The switching mechanism of a breaker hangs between two side frames in the middle pole. This is the right one, 6,000 a year.

Coordinates: x from the breaker's middle, (y, z) along the breaker and out from its back.

Pins to hold:
- 5 mm dowels, shared with the left frame: cradle (36, 80), latch (−50, 55), crossbar stop (−9.5, 49.9)
- toggle stud, 4.03 mm where it is pressed in, one in each frame: (0, 56)
- latch spring's pin, 2 mm, grooved, with ridges to 2.15: (−18, 52)

A 5 mm link pin is pushed in from the side at (8, 55.8) once the frames stand.

The crossbar, 14 mm thick, passes through at (−6, 36). It is one piece across all three poles and has its own bearings in the case. Between the frames its carrier, which reaches x ±12.7, swings as low as z 6; below z 10 it sweeps from y −16 to 10, and higher up it reaches y 26. The crossbar's next collars begin at x ±26.9.

The toggle's lever ends at x 17.6, the compartment's wall is at x 21.1. Case seats lie at z 10, y ±20 to ±37, with M4 screws from behind at x 12, y ±27. Expect about 200 N on a pin (estimate).

The pivots of cradle, latch and toggle sit in one flat plate, so their distances come from one cutting program and one reaming jig. The crossbar's lies in the case, so its distance from them also depends on the bends and the screwed feet. The plate is 2 mm DC01 steel, cut by laser, bent and zinc plated. Of the pivots, the toggle stud presses hardest on its hole, as the lever's 2 mm leg pulls on it 2.4 mm from the plate's middle. The two frames' studs share the 200 N, so the hole's edge bears 100 / (4 × 2) × (1 + 6 × 2.4 / 2) = 103 MPa. DC01 yields at 140 MPa or more, so it takes that.

The plate stands from x 18 to 20: 0.4 mm off the lever and 1.1 off the wall. There is no room for feet outside, so they turn inward. They are two separate feet, 12 mm long at y ±27, because the crossbar's carrier sinks below their seat between them. Each has a clinch nut M4 for a screw from behind. The nut's 5.4 hole begins 1.3 mm from the bend, which would pull it out of round, so it is cut small and drilled to size after bending.

The crossbar can't be threaded through a closed hole, as its carriers are in the way. A slot of 14.6, open at the bottom, lets the frame drop over it with 0.3 mm at each side. The toes, at x 6, would land on the carrier, so the frame goes down 6.8 mm further out and then slides in. In the case the wall leaves only 1.1 mm for that, so frames and crossbar are put together on the bench and go into the case as one.

Dowel holes are reamed to 4.98 for a press fit. A 5.5 hole at (8, 55.8) lets the link pin through. The outline reaches out only to the cradle's and latch's pivots.

The model, in CadQuery:

```python
"""Right frame.

X runs along the breaker (the brief's y), Y out from its back (the brief's z),
and Z across it, from the plate's inner face at the brief's x 18.
"""

from math import atan2, cos, degrees, radians, sin
import cadquery as cq


def polar(radius, angle, origin=(0, 0)):
    return (origin[0] + radius * cos(radians(angle)), origin[1] + radius * sin(radians(angle)))


def turned(point, angle, origin=(0, 0)):
    """Where a point of a lever lies when the lever stands at that angle on its pivot."""
    return polar(point[1], angle + 90, polar(point[0], angle, origin))


def heading(start, end):
    return degrees(atan2(end[1] - start[1], end[0] - start[0]))


SHEET = 2
BEND = 2  # inside radius
UNDER = 0.02  # a pressed dowel's hole is reamed so much under its size
SIDES = (-1, 1)
CLEARANCE = {3: 3.4, 3.5: 3.9, 4: 4.5, 5: 5.5, 6: 6.6, 10: 11}
CONDUCTOR_SEAT = 10
CROSSBAR_AT, CROSSBAR_D = (-6, 36), 14
CARRIER_BACK = (-3, 8), (15.5, 18.4)  # the slope that meets the stop pin
LINK_PIN = (21, 12)
OPEN_ANGLE = 25
PIN, SMALL_PIN = 5, 4
FRAME_X = 18
CRADLE_AT = (36, 80)
HANDLE_AT = (0, 56)
LATCH_AT = (-50, 55)
FRAME_EYE = (-18, 52)
ANCHOR_D = 2
FOOT_Y, FOOT_L, FOOT_SCREW_X, FOOT_TOE = 27, 12, 12, 6
FRAME_OUTLINE = [(33, 60), (42, 74), (42, 86), (30, 86), (12, 65), (-57, 61), (-57, 49), (-33, 45)]
FRAME_ROUND = 5
OPEN_LINK_PIN = turned(LINK_PIN, OPEN_ANGLE, CROSSBAR_AT)
BACK_ANGLE = heading(*CARRIER_BACK)
STOP_PIN_AT = turned(turned((8, PIN / 2), BACK_ANGLE, CARRIER_BACK[0]), OPEN_ANGLE, CROSSBAR_AT)
FRAME_HOLES = {
    CRADLE_AT: PIN - UNDER,
    LATCH_AT: PIN - UNDER,
    STOP_PIN_AT: PIN - UNDER,
    HANDLE_AT: SMALL_PIN,
    FRAME_EYE: ANCHOR_D,
    OPEN_LINK_PIN: CLEARANCE[PIN],  # the link pin is pressed in through it
}

CLINCH = {3: (4.2, 6.3, 1.5), 4: (5.4, 7.9, 2), 5: (6.4, 8.7, 2), 6: (8.7, 11, 4)}  # shank, body, height

hem, end = CONDUCTOR_SEAT + 3 * SHEET, FOOT_Y + FOOT_L / 2

# the plate, rounded everywhere but at the hem
frame = (
    cq.Workplane("XY")
    .polyline([(-end, hem), (end, hem), *FRAME_OUTLINE])
    .close()
    .extrude(SHEET)
    .edges("|Z and (not <Y)")
    .fillet(FRAME_ROUND)
)

# the crossbar's slot, open at the hem
slot_d = CROSSBAR_D + 0.6
frame = frame.cut(
    cq.Workplane("XY")
    .center(CROSSBAR_AT[0], hem)
    .slot2D(2 * (CROSSBAR_AT[1] - hem) + slot_d, slot_d, 90)
    .extrude(SHEET)
)

for at, size in FRAME_HOLES.items():
    frame = frame.cut(cq.Workplane("XY").center(*at).circle(size / 2).extrude(SHEET))

# the bent feet
outer = BEND + SHEET
toe = FOOT_TOE - FRAME_X
for s in SIDES:
    foot = (
        cq.Workplane("YZ", origin=(s * FOOT_Y, 0, 0))
        .moveTo(hem, SHEET)
        .lineTo(CONDUCTOR_SEAT + outer, SHEET)
        .tangentArcPoint((-outer, -outer))
        .lineTo(CONDUCTOR_SEAT, toe)
        .lineTo(CONDUCTOR_SEAT + SHEET, toe)
        .lineTo(CONDUCTOR_SEAT + SHEET, -BEND)
        .tangentArcPoint((BEND, BEND))
        .lineTo(hem, 0)
        .close()
        .extrude(FOOT_L / 2, both=True)
    )
    frame = frame.union(foot)

frame = frame.cut(
    cq.Workplane("XZ", origin=(0, hem, 0))
    .pushPoints([(s * FOOT_Y, FOOT_SCREW_X - FRAME_X) for s in SIDES])
    .circle(CLINCH[4][0] / 2)
    .extrude(hem)
)

result = frame
```
